This cover closes the left half of a milk analyzer's base, and the analyzer's front feet stand on it. X runs right from the base's left outside face, Y back from the cover's front face, Z up from the bench.

- Feet: 24 mm across, at X 45 and 209, Y 48 to 56, Z 124; 50 N each.
- Base's left wall: 1.5 mm thick, top at Z 122.5 from Y 1.8 to 86.2, at Z 119.2 to Y 88, then at Z 72. Two M3 screws come through it at Y 115 and 221, Z 63. Rear wall: inner face at Y 248.5.
- A rib at X 220 to 221.5 supports at Z 122.5 from Y 12 to 82, and at Z 70.5 behind that. It has M3 nuts at X 212.5, Y 108 and 232.
- A tower stands from X 253 and Y 9; an apron in line with the front face starts at X 257.
- A drip trough's rear wall rises to Z 84, 2 mm behind the front face.
- Mains switch and inlet sit in the left wall before Y 80; a supply reaches Z 53.
- A rim, a separate strip of 1.5 mm steel, is welded to the cover's left end, just outside X 0, from Y 0 to 88 and Z 119.5 to 126. It turns spills away from switch and inlet.
- Milk gets spilled on it. It needs an earth point.
- 100 a year.

The load stands near the front and the rear only needs a lid, so one sheet does both: a beam 88 mm deep at Z 124, then a drop to a lid at Z 72. The drop is the beam's second web.

- 1.5 mm steel, laser and brake, powder coated. A foot stands between the webs, 85 mm apart: 50 x 85/4 = 1,060 N mm on a strip 85 mm wide gives 33 MPa.
- The beam runs out over the left wall to X 0, so it roofs the inner ends of switch and inlet. Its own end is flush with the wall, and milk would run over it and down onto both. The model lacks the rim that prevents this: it stands 2 mm above the beam, too low for the brake, and must be welded on, water-tight, before the cover is coated.
- The front wall ends at Z 75, 9 mm below the trough's edge and ahead of it. Drips fall into the trough.
- The lid's underside at Z 70.5 clears the supply by about 17 mm.
- Behind the front wall the sheet stops 1 mm short of the tower; the front wall runs on to 0.5 mm from the apron.
- A 16 mm flange inside the left wall holds two pressed-in M3 nuts. Two holes take screws into the rib, and a 4 mm hole takes the earth stud.

The model, in build123d:

```python
"""Left deck. A beam for the analyzer's front feet, and a low lid over the supply. The beam lies on the base's left wall, and roofs switch and inlet.
The program's x is the brief's X less 320; y and z are the brief's Y and Z."""

from build123d import *

UP = (0, 0, 1)
DOWN = (0, 0, -1)
RIGHT = (1, 0, 0)
ON_BASE = (Align.CENTER, Align.CENTER, Align.MIN)
SHEET = 1.5
LIP = 16  # height of a screwed flange
LIP_HOLE = 9  # its screws, from the outside of the bend
GAP, PLAY = 0.3, 1  # between neighbouring covers: of one sheet, and where several sheets' tolerances add up
M3_FREE = 3.8
M3_CLINCH = 4.2
STUD_HOLE = 4
HALF = 320
REAR_Y = 250
DECK_Z = 124
SKIRT_Z = 75  # lower edge of the decks' front walls
RIM_LOW = 119.5  # over the base's left wall the beam's rear web ends here, level with the lower edge of the welded rim
BEAM_Y, WELL_Z = 88, 72  # the left deck drops behind its front beam
EAR_GAP = 27.5  # each deck's front wall ends this far from the tower's middle
LOW_RIB_X = -98.5
LOW_RIB_TOP_Y = (108, 232)
LEFT_SCREWS = [(115, 63), (221, 63)]
DECK_EARTH = (-290, 215)
TOWER_X = -36
TOWER_W = 62
TOWER_Y = (9, 100)


def place(point, way=UP, across=None):
    """A location at point, with its z along way."""
    return Location(Plane(point, x_dir=across, z_dir=way))


def slab(xs, ys, zs, mode=Mode.ADD):
    """A block between two values on each axis."""
    with Locations((min(xs), min(ys), min(zs))):
        Box(abs(xs[1] - xs[0]), abs(ys[1] - ys[0]), abs(zs[1] - zs[0]), align=Align.MIN, mode=mode)


def both(size, middle=0):
    return middle - size / 2, middle + size / 2


def on_z(points, z):
    return [(x, y, z) for x, y in points]


def on_x(points, x):
    return [(x, y, z) for y, z in points]


def holes(points, way, d, depth=SHEET, mouth=0):
    """Plain holes that run from the points along way, with a 90 degree mouth of that diameter."""
    with Locations(*[place(p, way) for p in points]):
        Cylinder(d / 2, depth, align=ON_BASE, mode=Mode.SUBTRACT)
        if mouth:
            Cone(mouth / 2, d / 2, (mouth - d) / 2, align=ON_BASE, mode=Mode.SUBTRACT)


def outline(plane, points):
    """A sketch on plane through the points (a, b) or (a, b, corner radius)."""
    with BuildSketch() as shape:
        Polygon(*[p[:2] for p in points], align=None)
        for p in points:
            if len(p) > 2:
                fillet(shape.vertices().sort_by_distance((p[0], p[1], 0))[0], p[2])
    face = shape.face()
    return plane * (face if face.normal_at().Z > 0 else -face)


def bent(plane, points, t=SHEET):
    """The section of a bent sheet. The points (a, b) or (a, b, inside radius) follow one face; the metal lies to their left."""
    line = [Vector(p[0], p[1]) for p in points]
    ways = [(b - a).normalized() for a, b in zip(line, line[1:])]
    lefts = [Vector(-w.Y, w.X) for w in ways]
    back = [p + (a + b) * (t / (1 + a.dot(b))) for p, a, b in zip(line, [lefts[0], *lefts], [*lefts, lefts[-1]])]
    near, far = [(p.X, p.Y) for p in line], [(p.X, p.Y) for p in back]
    for k in range(1, len(line) - 1):
        r = points[k][2] if len(points[k]) > 2 else t
        outside = ways[k - 1].cross(ways[k]).Z > 0
        near[k], far[k] = (*near[k], r + t * outside), (*far[k], r + t * (not outside))
    return outline(plane, near + far[::-1])


def along_x(points, xs, t=SHEET):
    """A bent sheet whose section lies in y and z."""
    extrude(bent(Plane.YZ.offset(xs[0]), points, t), xs[1] - xs[0], dir=RIGHT)


def flange(corner, inward, rise, length, height=LIP, t=SHEET, ears=0):
    """A flange with its reliefs. corner: the middle of its outside edge; inward: into the wall that carries it; ears widen it past the bend."""
    frame = Plane(corner, x_dir=inward, z_dir=Vector(inward).cross(Vector(rise)))
    with Locations(frame):
        slab((-t, 3 * t), (0, t), both(length + 2 * t), Mode.SUBTRACT)
    extrude(bent(frame, [(0, height), (0, 0), (3 * t, 0)], t), length / 2, both=True)
    if ears:
        with Locations(frame):
            slab((0, t), (2.5 * t, height), both(length + 2 * ears))


LOW_RIB_TOP = [(LOW_RIB_X - LIP_HOLE, y) for y in LOW_RIB_TOP_Y]

wall, tower = SHEET - HALF, TOWER_X - TOWER_W / 2
with BuildPart() as deck:
    along_x([(REAR_Y - SHEET - GAP, WELL_Z), (BEAM_Y, WELL_Z), (BEAM_Y, DECK_Z), (0, DECK_Z), (0, SKIRT_Z)], (wall + GAP, TOWER_X - EAR_GAP))
    along_x([(BEAM_Y, RIM_LOW), (BEAM_Y, DECK_Z), (0, DECK_Z), (0, SKIRT_Z)], (-HALF, wall + GAP))
    slab((tower - PLAY, 0), (TOWER_Y[0] - PLAY, REAR_Y), (WELL_Z - SHEET, DECK_Z), Mode.SUBTRACT)
    flange((wall, (BEAM_Y + REAR_Y) / 2, WELL_Z), RIGHT, DOWN, 136)
    holes(on_x(LEFT_SCREWS, wall), RIGHT, M3_CLINCH)
    holes([(*DECK_EARTH, WELL_Z)], DOWN, STUD_HOLE)
    holes(on_z(LOW_RIB_TOP, WELL_Z), DOWN, M3_FREE)

result = deck.part
```
